- Covers the right wheel well of an unmanned aircraft, flush with its curved belly, and swings 76° down to open.
- Datum: x left from the centre line, y aft from the nose tip, z up from the floor.
- Skin opening: inner edge x −104.8. Outer corners at (−170.2, 866.3) and (−156.2, 1,115.7).
- Hinge: 2 mm pins at about (−162, 868, 208) and (−148, 1,114, 176), 2.8 inside the outer skin. Fixed lugs stand 1.3 beyond each.
- Drive: a link at the rear end, held by an M2 screw 9 from the hinge; up to 70 N, at the ends of the swing.
- Shut, its rear edge rests on a lip lying 1.04 under the outer skin.
- Air load: about 3 N while moving.
- Two a year, dry weather.

The door continues a belly that curves and slopes, and also needs hinge ears and a lever. Printed in PA12, all of that is one piece.

The panel is 1 mm thick, just under the depth of the lip it closes on. It leaves 1.2 mm at its sides and 1.7 mm at its ends, so paint and small errors do not make it bind.

A sheet 246 mm long and 1 mm thick would twist between a driven end and a free one. A spine therefore runs along the hinge, 3 mm wide and reaching 4.5 mm deep. At each end an ear, 4 mm thick with a gusset, takes a pin in a 2.1 mm hole. The rear ear extends into a lever with its screw hole 9 mm from the hinge. That hole is 3 mm, for a heat-set M2 insert, because a thread cut in nylon would wear.

The spine alone is too weak against twist. The air's 3 N acts on average 26 mm from the hinge, which makes 78 N mm. Panel and spine together have a torsion constant of about 50 mm⁴, and PA12 a shear modulus of about 600 MPa. With these alone the free front end would twist by 78 × 246 / (2 × 600 × 50) = 0.32 rad, or 18°, and its inner corner would lag some 20 mm. A 3 mm steel rod, 235 mm long and bent to the belly's bow of 4 mm, is therefore bonded with epoxy along the inboard foot of the spine, with its rear end under the lever, flush with the spine's. Its torsion constant is 8 mm⁴ and its shear modulus 79,000 MPa, so the twist falls to 78 × 246 / (2 × (79,000 × 8 + 600 × 50)) = 0.014 rad, or 0.8°, and the lag to about 1 mm.

A low rail, 1 mm wide, runs beside the spine and leaves a trough of 3.2 mm, which holds the rod in place and the epoxy round it. The rod lies no deeper than the spine and adds 13 g. It is a piece of its own, so the model below shows only its trough.

The part in FreeCAD (millimetres):

```python
"""Right main door."""

import math

import FreeCAD as App
import Part
from FreeCAD import Vector

PANEL = 1  # hatches and doors
CHINE_Z, CHINE_T = 240, 3.5
SWEEP, APEX_HALF = 74.25, 12
ROWS = [(0, 238, 30, 2, 0.3), (70, 236, 60, 2, 1), (135, 232, 85, 2, 2), (290, 216, 130, 2, 2), (530, 188, 190, 2, 2), (800, 159, 240, 2.2, 2),
        (1090, 128, 248, 2.8, 2), (1140, 129, 248, 2.8, 3), (1250, 171, 240, 2.8, 5), (1360, 200, 222, 2.8, 7), (1492, 222, 126, 2.5, 7), (1540, 229, 95, 2.4, 7)]
EDGE_RUN = 14  # over which the wing swells from its sharp edge
LAND, LAND_RUN = 7, 8  # flat rim by which each shell is bonded on the chine strip, and the run of its blend
STATIONS = [50, 52, 56, 62, 70, 84, 102, 125, 145, 168, 192, 220, 247, 290, 345, 400, 455, 505, 557, 610, 665, 722, 785, 845, 905, 980, 1045, 1085, 1120, 1146, 1172, 1200, 1230,
            1265, 1311, 1350, 1385, 1415, 1442, 1467, 1490, 1504, 1512, 1515]
ACROSS = sorted({s * u / 100 for u in (*range(0, 100, 4), 98.5, 100) for s in (1, -1)})  # shares of the half span
FIN_TOP = 371
CRANK = 9
LINK_W = 5
DOOR_AXIS = 2.8
DOOR_EAR = (-1, 3)
DOOR_SPINE = 3, 6, 4.5  # from and to, inboard of the hinge, and depth
DOOR_RAIL = 9.2, 10.2, 2.5  # likewise; a 3 mm steel rod is bonded between spine and rail, against twist
DOOR_BORE = 2.1

# The main wheel well
INNER = 106
ENDS = ((155, 1114), (169, 868))  # x and y of the outer corners
INSET = 5.5  # of the hinge from the outer edge
SWING = 76


def faired(rows, y):
    """The row at y, on cubics that pass through the given rows without overshoot."""
    k = min(max(sum(r[0] <= y for r in rows) - 1, 0), len(rows) - 2)
    step = rows[k + 1][0] - rows[k][0]
    t, values = (y - rows[k][0]) / step, []
    for c in range(1, len(rows[0])):
        rates = [(b[c] - a[c]) / (b[0] - a[0]) for a, b in zip(rows, rows[1:])]
        slopes = [rates[0], *(2 * p * q / (p + q) if p * q > 0 else 0 for p, q in zip(rates, rates[1:])), rates[-1]]
        start = (1 + 2 * t) * rows[k][c] + t * step * slopes[k]
        end = (3 - 2 * t) * rows[k + 1][c] + (t - 1) * step * slopes[k + 1]
        values.append((1 - t) ** 2 * start + t * t * end)
    return values


def half_span(y):
    return APEX_HALF + y / math.tan(math.radians(SWEEP))


def swell(x, half, fullness):
    return (1 - min(abs(x) / half, 1) ** fullness) ** 2


def rise(x, edge, run):
    """From 0 at the edge to 1, over about this run."""
    return math.expm1((x * x - edge * edge) / (2 * edge * run)) / math.expm1(-edge / (2 * run))


def contour(x, y):
    """Height of the outer surface: the flat rim, the thin wing and the swell of the belly on it."""
    centre, half, fullness, wing = faired(ROWS, y)
    base, edge = CHINE_Z - CHINE_T / 2, half_span(y) - LAND
    x, rim = min(abs(x), edge), swell(edge, half, fullness)
    high = wing * rise(x, edge, EDGE_RUN) + (abs(centre - base) - wing) * (swell(x, half, fullness) - rim) / (1 - rim)
    return base - high * rise(x, edge, LAND_RUN)


def skin_slope(x, y):
    return contour(x + 0.5, y) - contour(x - 0.5, y)


def skin_z(x, y, depth=0):
    return contour(x, y) + depth * math.hypot(1, skin_slope(x, y))


def skin_line(y, depth=0):
    """The edges of the whole section at y, with its flat rims."""
    edge, rim_z = half_span(y) - LAND, CHINE_Z - CHINE_T / 2 + depth
    heights = [rim_z, *(skin_z(u * edge, y, depth) for u in ACROSS[1:-1]), rim_z]
    points = [Vector(u * edge, y, z) for u, z in zip(ACROSS, heights)]
    crown = Part.BSplineCurve()
    crown.interpolate(Points=points, Parameters=ACROSS, InitialTangent=Vector(edge, 0, 0), FinalTangent=Vector(edge, 0, 0))
    rim = Vector(LAND, 0, 0)
    return [Part.makeLine(points[0] - rim, points[0]), crown.toShape(), Part.makeLine(points[-1], points[-1] + rim)]


def closed(a, b):
    a0, a1 = a[0].Vertexes[0].Point, a[-1].Vertexes[-1].Point
    b0, b1 = b[0].Vertexes[0].Point, b[-1].Vertexes[-1].Point
    return Part.Wire([*a, Part.makeLine(a1, b1), *b[::-1], Part.makeLine(b0, a0)])


def layer(outer, inner):
    sections = [closed(skin_line(y, outer), skin_line(y, inner)) for y in STATIONS]
    return Part.makeLoft(sections, True, False, False, 8)


def patch(corners, outer, inner, radius=0):
    """The layer between two depths, inside an outline seen from above."""
    points = [Vector(x, y, 0) for x, y in corners]
    prism = Part.Face(Part.makePolygon([*points, points[0]])).extrude(Vector(0, 0, FIN_TOP))
    if radius:
        prism = prism.makeFillet(radius, [e for e in prism.Edges if e.BoundBox.ZLength > FIN_TOP / 2])
    return prism.common(layer(outer, inner))


def corners(side=0, beyond=0):
    (x0, y0), (x1, y1) = ENDS
    return [(x0 + side, y0 + beyond), (x1 + side, y1 - beyond)]


def normal(end):
    x, y = ENDS[end]
    return Vector(-skin_slope(x - INSET, y), 0, 1).normalize()


def pivot(end):
    x, y = ENDS[end]
    return Vector(x - INSET, y, skin_z(x - INSET, y)) + normal(end) * DOOR_AXIS


def hinge(end):
    """z runs along the hinge into the well, y into the body."""
    y, z = normal(end), pivot(1 - end) - pivot(end)
    return App.Placement(pivot(end), App.Rotation(y.cross(z), y, z, "ZXY"))


def ear(end, foot):
    """An ear on its hinge; the first carries the horn."""
    r = LINK_W / 2
    right, left = Vector(r, 0, 0), Vector(-r, 0, 0)
    right_foot, left_foot = Vector(r, foot, 0), Vector(-r, foot, 0)
    half = math.sqrt(r * r - foot * foot)  # the round reaches a little below the foot
    edges = [
        Part.makeLine(left_foot, Vector(-half, foot, 0)),
        Part.Arc(Vector(-half, foot, 0), Vector(0, -r, 0), Vector(half, foot, 0)).toShape(),
        Part.makeLine(Vector(half, foot, 0), right_foot),
        Part.makeLine(right_foot, right),
    ]
    thick = DOOR_EAR[1] - DOOR_EAR[0]
    holes = [Part.makeCylinder(DOOR_BORE / 2, thick)]
    if end == 0:
        # From the hinge to the link's screw, with the door shut
        angle = math.radians(SWING / 2)
        along = Vector(-math.cos(angle), math.sin(angle), 0)
        across = Vector(math.sin(angle), math.cos(angle), 0) * r
        crank = along * CRANK
        neck = crank - along * math.sqrt(3 ** 2 - r * r)
        low = along * ((across.x - r) / along.x) - across
        edges += [
            Part.Arc(right, (right + across).normalize() * r, across).toShape(),
            Part.makeLine(across, neck + across),
            Part.Arc(neck + across, crank + along * 3, neck - across).toShape(),
            Part.makeLine(neck - across, low),
            Part.makeLine(low, left_foot),
        ]
        holes.append(Part.makeCylinder(1.5, thick, crank))  # M2 heat-set insert
    else:
        edges += [Part.Arc(right, Vector(0, r, 0), left).toShape(), Part.makeLine(left, left_foot)]
    body = Part.Face(Part.Wire(edges)).extrude(Vector(0, 0, thick))
    for hole in holes:
        body = body.cut(hole)
    place = hinge(end) * App.Placement(Vector(0, 0, DOOR_EAR[0]), App.Rotation())
    return body.transformed(place.toMatrix())


def gusset(end, foot):
    inboard = 1 if end else -1
    points = [Vector(inboard * x, y, 1.2) for x, y in ((1.6, 1), (7, -1.6), (7, foot), (1.6, foot))]
    body = Part.Face(Part.makePolygon([*points, points[0]])).extrude(Vector(0, 0, DOOR_EAR[1] - 1.2))
    return body.transformed(hinge(end).toMatrix())


def door():
    """Built shut. An ear at each end takes a pivot pin; the first carries the horn."""
    foot = PANEL / 2 - DOOR_AXIS
    a, b = corners()
    panel = patch([(INNER, b[1]), b, a, (INNER, a[1])], 0, PANEL, 1.5)
    parts = []
    for *offsets, depth in (DOOR_SPINE, DOOR_RAIL):
        near, far = (corners(-INSET - off, -2) for off in offsets)
        parts.append(patch([far[1], near[1], near[0], far[0]], PANEL / 2, depth))
    for end in (0, 1):
        parts += [ear(end, foot), gusset(end, foot)]
    return panel.multiFuse(parts).removeSplitter()


piece = door()

result = piece.mirror(Vector(0, 0, 0), Vector(1, 0, 0))
Part.show(result)
```
